A micro servo that tilts a tricopter's tail lies on its side on top of the boom, and this part holds it there. Take the middle of the servo's body as datum on the boom's 15 mm wide face: two 2.2 mm tapping screws can enter the boom 22 mm ahead and behind, the output shaft lies across the boom 8.1 above the face, and the servo's ears seat 1 mm to the left of the centre line. The body is 22.8 x 12.2 mm, with ears 2.5 thick and 9.5 mm tapping screws 27.8 apart; the link pulls up or down with 13 N, 18 mm to the left of the ears and 22 behind the middle. One is needed.

With a body 12.2 wide and its shaft 8.1 up, a 2 mm base puts the servo at the right height and lets it rest on the base. I print base and posts as one piece in PETG, on the face that lies against the boom, so nothing needs support.

Two posts, 7 x 5.5 and as high as the servo, stand beyond its ends with 0.25 mm of play. The ears screw sideways into 1.8 mm holes. The posts' 7 mm plus the ear's 2.5 match the 9.5 mm screws. Layers are weakest in tension along the posts, so I check the root: 13 N acting 22 mm from a post's middle, all on one post, gives about 7 MPa, which printed PETG bears. The base is 15 x 51 with 2.4 holes 44 apart, clear of the posts for a screwdriver.

The part in CadQuery (millimetres):

```python
"""Servo mount, drawn upside down: z = 0 is the boom's face and the servo lies on the -z side. Ahead is +y and left is +x."""

import cadquery as cq

SIDES = (-1, 1)
TAPPING_CLEAR = 2.4
TUBE_W = 15
PROP_SEAT = 46
HUB_H = 6
PROP_WASHER = (5.2, 13, 2)  # bore, outside, thickness
SPINNER = (12, 14)  # a propeller's pointed nut: across, high
SPINNER_Z = PROP_SEAT + HUB_H + PROP_WASHER[2]
SEAT_Z = SPINNER_Z + SPINNER[1]
SERVO_L = 22.8
SERVO_W = 12.2
SERVO_HOLES = 27.8
MOUNT_T = 2
MOUNT_POST = (7, 5.5)
MOUNT_PLAY = 0.25
SERVO_X = 1
SERVO_Z = SEAT_Z - MOUNT_T - SERVO_W / 2
MOUNT_SCREWS = 44

post_y = SERVO_L / 2 + MOUNT_PLAY + MOUNT_POST[1] / 2
plate = (
    cq.Workplane("XY")
    .rect(TUBE_W, MOUNT_SCREWS + 7)
    .extrude(-MOUNT_T)
    .edges("|Z")
    .fillet(3)
)
posts = (
    cq.Workplane("XY")
    .pushPoints([(SERVO_X - MOUNT_POST[0] / 2, s * post_y) for s in SIDES])
    .rect(*MOUNT_POST)
    .extrude(-(MOUNT_T + SERVO_W))
)
screw_holes = (
    cq.Workplane("XY")
    .pushPoints([(0, s * MOUNT_SCREWS / 2) for s in SIDES])
    .circle(TAPPING_CLEAR / 2)
    .extrude(-MOUNT_T)
)
servo_holes = (
    cq.Workplane("YZ")
    .pushPoints([(s * SERVO_HOLES / 2, SERVO_Z - SEAT_Z) for s in SIDES])
    .circle(0.9)
    .extrude(TUBE_W, both=True)
)
mount = plate.union(posts).cut(screw_holes).cut(servo_holes)

result = mount
```
